A battery door on a toy has one screw at its top. Two of these pieces hold its lower edge and keep the cells in their holder. Depths are measured inward from the door's inner face, heights from the top of the sill below the opening.

- The door is 3 mm thick. For each piece it has two upright slots, 2.92 mm wide, at heights 0.5 to 8.9 mm and 14.5 to 22.9 mm.
- The sill is 6 mm deep. Behind it the floor lies 3.5 mm down.
- The opening is 31 mm high.
- Two cells lie crosswise, with axes at heights 8 and 23 mm. Their nearest surface is 9.35 mm deep.
- The door goes in raised by 3 mm, then drops.
- The piece must stay on the door without glue, and may show outside it.
- Needed: 10,000 a year.

The door's slots call for a flat piece that grips at 3 mm, so it is laser-cut from 3 mm plywood.

The rib is 8.95 mm deep and stops 0.4 mm short of the cells. It is 26 mm high, which puts it behind both cell axes. Below it, a 3 mm toe drops behind the sill with 0.4 mm of play, and still clears the floor by 0.9 mm. Its lower corners are chamfered to find the gap.

Two tabs fix the rib to the door. Each has a 5 mm neck and an 8 mm head that rises 3 mm above the neck. The head passes the 8.4 mm slot, then the piece slides up 3 mm and the head hooks over the door's outer face.

To come loose it would have to slide down 3 mm, but with the door shut the rib meets the sill after 0.4 mm. The price is two heads standing 3 mm outside the door.

The model, in build123d:

```python
"""Door hook. A rib that backs both cells, with a toe behind the sill. Its tabs pass the door and slide up over it; the sill keeps them there.

Origin: the rib's lower corner at the door's inner face, 0.4 mm above the top of the sill. x points outward through the door, y up.
"""

from build123d import *

T = 3  # slots and stacks follow the sheet, as measured for each batch
LEAD_IN = 0.3
RUN = 0.4  # play between cut pieces that move, or that must not bind
DEPTH = 32  # between the toy's front and back plates
BASKET_H = 4.3
GASKET_GAP = 2.7
PLATE_Y = -DEPTH / 2 + GASKET_GAP + BASKET_H + T / 2
HOLDER_WALL = 1.2
HOLDER_Y = PLATE_Y + T / 2
CELL_D = 14.3
RIBBON_T = 0.15
CELL_UP = HOLDER_WALL + RIBBON_T + CELL_D / 2
HOOK_H = 26
HOOK_TOE = 3
HOOK_TAB, HOOK_TAB_UPS, HOOK_SLIDE = 5, (6, 20), 3
HOOK_DEEP = DEPTH / 2 + T - (HOLDER_Y + CELL_UP + CELL_D / 2 + RUN)  # from the door to just short of the cells

with BuildPart() as part:
    with BuildSketch() as sketch:
        Rectangle(HOOK_DEEP, HOOK_H, align=(Align.MAX, Align.MIN))
        with Locations((-2 * T - RUN, 0)):
            Rectangle(HOOK_DEEP - 2 * T - RUN, HOOK_TOE, align=(Align.MAX, Align.MAX))
        chamfer(sketch.vertices().group_by(Axis.Y)[0], 2 * LEAD_IN)
        with Locations(*[(T, up) for up in HOOK_TAB_UPS]):
            Rectangle(T, HOOK_TAB, align=(Align.MAX, Align.CENTER))
            with Locations((T / 2, HOOK_SLIDE / 2)):
                RectangleRounded(T, HOOK_TAB + HOOK_SLIDE, 2 * LEAD_IN)
            with Locations((0, -HOOK_TAB / 2)):
                Rectangle(T / 2, T / 2, align=(Align.MIN, Align.MIN))
    extrude(amount=T)

result = part.part
```
